A robot's hand hangs from a column whose slit neck slips over the tool shaft. This part must squeeze the neck onto the shaft, and also hold the bearing below it in place.

Heights are from the shaft's lower end.

- Shaft: 20 mm
- Column neck: 24 mm outside, slit from 25.5 mm up to its top at 46.5 mm
- Column journal below the neck: 30 mm, up to 24 mm high
- Bearing on the journal, top at 22 mm: the inner ring, 30 to 32 mm across, must be held down; the outer ring, from 35 mm, stands still and must not be touched
- A circlip on the shaft begins at 46.8 mm
- The sleeve round the bearing does not turn either: it is at least 40 mm across, and its top is also at 22 mm
- Above the sleeve, parts that do not turn begin 27 mm from the axis
- Load: 16 N m peak torque, and 10 kg lifted at 1 g
- The hand is taken off for service
- Need: 600 a year

The clamp has to hold 16 N m by friction and come off again, so it is a slit collar with two M4 screws. It is turned from 6061, drilled across, slit and anodised.

The screws lie 15.5 mm from the axis, and the collar hinges in its solid back, about 16 mm on the other side. At 4.5 N m each screw pulls 5.6 kN, so the neck feels 11.2 × 31.5 / 16 = 22 kN. With a friction of 0.15 that holds 0.15 × 22,000 × 0.02 = 66 N m, less what it takes to bend collar and neck.

The collar is 40 mm across and ends level with the neck, under the circlip. Its 1.5 mm slit is set in line with the neck's.

Below, a short nose 33 mm across presses on the bearing's inner ring and stays clear of the outer one. Its 30.2 mm bore slips over the journal.

The model, in CadQuery:

```python
"""Column clamp. It squeezes the column's slit neck onto the spline shaft."""

import cadquery as cq

LEAD_IN = 0.5
STOP_COLLAR_D = 40
SLIT = 1.5
COLUMN_D = 30
COLUMN_TOP = 46.5
COLUMN_NECK_D = 24
CLAMP_SCREWS, CLAMP_SEAT_Y = [(15.5, COLUMN_TOP - down) for down in (16, 6)], 6  # x, z
SWIVEL_Z = (-46, 22)
INNER_SHOULDER_D = 32
JOURNAL_TOP = SWIVEL_Z[1] + 2
LAND_D = COLUMN_D + 0.2
CLEAR, SUNK = {3: 3.4, 4: 4.5, 5: 5.5, 10: 11}, {3: 6.5, 4: 8, 5: 10}


def pinch_holes(places, m, seat_y):
    """Screws across a slit at y = 0, at each x, z."""
    radius = STOP_COLLAR_D / 2
    heads = (
        cq.Workplane("XZ", origin=(0, -radius, 0))
        .pushPoints(places)
        .circle(SUNK[m] / 2)
        .extrude(-(radius - seat_y))
    )
    shanks = cq.Workplane("XZ", origin=(0, -seat_y, 0)).pushPoints(places).circle(CLEAR[m] / 2).extrude(-seat_y)
    threads = cq.Workplane("XZ").pushPoints(places).circle(m / 2).extrude(-16)
    return heads, shanks, threads


def clamp_profile():
    """Its nose bears on the inner ring of the bearing below it."""
    bottom, shoulder, land_top = SWIVEL_Z[1], SWIVEL_Z[1] + 1, JOURNAL_TOP + 0.5
    nose, collar = (INNER_SHOULDER_D + 1) / 2, STOP_COLLAR_D / 2
    land, neck = LAND_D / 2, COLUMN_NECK_D / 2
    return cq.Workplane("XZ").polyline([
        (nose, bottom),
        (nose, shoulder),
        (collar - LEAD_IN, shoulder),
        (collar, shoulder + LEAD_IN),
        (collar, COLUMN_TOP - LEAD_IN),
        (collar - LEAD_IN, COLUMN_TOP),
        (neck + LEAD_IN, COLUMN_TOP),
        (neck, COLUMN_TOP - LEAD_IN),
        (neck, land_top + LEAD_IN),
        (neck + LEAD_IN, land_top),
        (land, land_top),
        (land, bottom),
    ]).close()


clamp = clamp_profile().revolve(360, (0, 0, 0), (0, 1, 0))
for holes in pinch_holes(CLAMP_SCREWS, 4, CLAMP_SEAT_Y):
    clamp = clamp.cut(holes)
clamp = clamp.cut(cq.Workplane("XY").box(STOP_COLLAR_D, SLIT, COLUMN_TOP, centered=(False, True, False)))

result = clamp
```
